- Closes the outer side of a track housing in a window cleaning robot, carries the outer ends of two axle pins, and helps tie the unit to the chassis.
- Datum: drive axle; x to the idler axle at 85.2 mm, y away from the glass, z outward from the belt's middle.
- Housing: open face at z 11; wall inside 20.0 mm and outside 21.6 mm round both axles, open below at y -13.5, where a foam gasket must be met.
- Housing screw bosses, 6 mm across, for 2.9 mm screws: (29.6, 0), (55.6, 0), (-19.1, 13.4), (104.3, 13.4).
- Pins: 3 mm, ending at z 13, each loading this side with up to 30 N.
- Wheel hubs turn up to z 10.8, the wheels' 34 mm flanges up to z 10.5; the belt runs 19 mm from the axles, up to z 9.
- Chassis boss for a 2.9 mm screw along y: x 42.6, z 18.5, top at y 5. It pulls with about 12 N.
- Damp, under 2.8 kPa of suction. 80,000 a year.

This is a 2 mm plate that follows the housing's outline down to the gasket at y -13.5. I mould it in acetal, which is tough round screws and indifferent to water.

Each pin sits 2 mm deep in a blind seat, backed by a 6.5 mm boss, so the hole doesn't leak. The lead-in and the pin's own chamfer take 0.3 mm each, so 30 N on 3 x 1.4 mm is 7 MPa, which is little for acetal.

The pins push the cover away from the glass, and I don't want the screws to carry that in shear. A tongue 1 mm high and 1.2 mm thick runs under the housing's upper wall with 0.1 mm of gap and passes the force on. Two rings with 6.2 mm bores locate the cover on the middle bosses. The end screws sit close to the axles, where side thrust tries to open the joint.

A lug, 9 x 2.2 mm, reaches out to the chassis boss. With 12 N at 5.5 mm from the plate it sees 66 N mm / 7.3 mm³, about 9 MPa.

The part in OpenSCAD (millimetres):

```openscad
// Track cover, drawn with z pointing inboard: the brief's z 11 is z -11 here.

$fn = 96;
eps = 0.01;

BODY = 245;
WALL = 2;  // the plate
THIN = 1.5;  // height of the rings and of the bosses behind the pins
LIP = 1;  // height of the tongue
LOW_DRAFT = 0.6;
PLAY = 0.2;  // of the rings on their bosses
SEAM = 0.1;  // over the tongue and behind the pins
BIG_CLEAR = 3.2;
BIG_BOSS = 6;
RIB_T = 1.2;
BELT_PITCH = 5;
BELT_TEETH = 54;
WHEEL_TEETH = 20;
BELT_TAKE_UP = 0.2;
WHEELBASE = (BELT_TEETH - WHEEL_TEETH) * BELT_PITCH / 2 + BELT_TAKE_UP;
WELL_SIDE = 11;
WELL_R = 19.8;
WELL_RIM = -13.5;
PIN_D = 3;
IDLER_PIN_L = 26;
HUB_D = 6.5;
COVER_SCREWS = [[WHEELBASE / 2 - 13, 0], [WHEELBASE / 2 + 13, 0]];
// one more screw beside each axle holds the cover on its pin
END_SCREW_R = WELL_R + WALL + THIN;
END_SCREW_TURN = 55;
END_SCREWS = [
    for (end = [[0, 1], [WHEELBASE, -1]])
        [end[0] - end[1] * END_SCREW_R * sin(END_SCREW_TURN), END_SCREW_R * cos(END_SCREW_TURN)]
];
LUG_T = 2.2;
LUG_W = 9;
// one on the housing and one on its cover
SIDE_LUG_X = WHEELBASE / 2;
SIDE_LUG_Y = 5;
SIDE_LUG_OUT = 18.5;

// How far a wall of that height leans.
function lean(height) = abs(height) * tan(LOW_DRAFT);

face = -WELL_SIDE;
back = -WELL_SIDE - WALL;
draft = lean(2 * WELL_SIDE);

// A plain cylinder from z0 up to z1.
module rod(d, z0, z1) {
    translate([0, 0, z0]) cylinder(d = d, h = z1 - z0);
}

// A pin's hole, down from its mouth, with a lead-in.
module pilot(d, mouth, floor) {
    rod(d, floor, mouth + eps);
    translate([0, 0, mouth - 0.4])
        cylinder(r1 = d / 2 - 0.1, r2 = d / 2 + 0.3 + eps, h = 0.4 + eps);
}

// The belt's well seen from the side: round over both wheels, open toward the glass.
module well_outline(grow) {
    r = WELL_R + grow;
    intersection() {
        translate([-r, WELL_RIM]) square([WHEELBASE + 2 * r, r - WELL_RIM]);
        hull()
            for (x = [0, WHEELBASE], y = [0, -WELL_R])
                translate([x, y]) circle(r, $fn = 192);
    }
}

// Holds the chassis up to the foam gasket midway between the axles, against the suction.
module side_lug() {
    height = SIDE_LUG_OUT + LUG_W / 2 + back;
    taper = 2 * lean(height);
    difference() {
        translate([SIDE_LUG_X, SIDE_LUG_Y + LUG_T / 2, back])
            mirror([0, 0, 1])
                linear_extrude(height, scale = [1 - taper / LUG_W, 1 - taper / LUG_T])
                    square([LUG_W, LUG_T], center = true);
        translate([SIDE_LUG_X, SIDE_LUG_Y, -SIDE_LUG_OUT])
            rotate([90, 0, 0]) rod(BIG_CLEAR, -2 * LUG_T, LUG_T);
    }
}

module plate() {
    translate([0, 0, back]) linear_extrude(WALL) {
        well_outline(WALL - draft);
        for (p = END_SCREWS) translate(p) circle(BIG_BOSS / 2 + PLAY);
    }
}

// a tongue under the housing's wall carries the load of the axle pins
module tongue() {
    translate([0, 0, face]) linear_extrude(LIP) difference() {
        well_outline(draft - SEAM);
        well_outline(draft - SEAM - RIB_T);
        translate([-BODY, WELL_RIM - eps]) square([2 * BODY, WELL_R / 2 - WELL_RIM + eps]);
    }
}

// sockets that locate it on the housing's bosses
module sockets() {
    for (p = COVER_SCREWS) translate([p[0], p[1], face])
        linear_extrude(THIN) difference() {
            circle(d = BIG_BOSS + 3);
            circle(d = BIG_BOSS + PLAY);
        }
}

difference() {
    union() {
        plate();
        tongue();
        side_lug();
        for (x = [0, WHEELBASE]) translate([x, 0, 0]) rod(HUB_D, back - THIN, back);
        sockets();
    }
    for (x = [0, WHEELBASE]) translate([x, 0, 0]) pilot(PIN_D, face, -IDLER_PIN_L / 2 - SEAM);
    for (p = concat(COVER_SCREWS, END_SCREWS)) translate(p) rod(BIG_CLEAR, back - eps, face + eps);
}
```
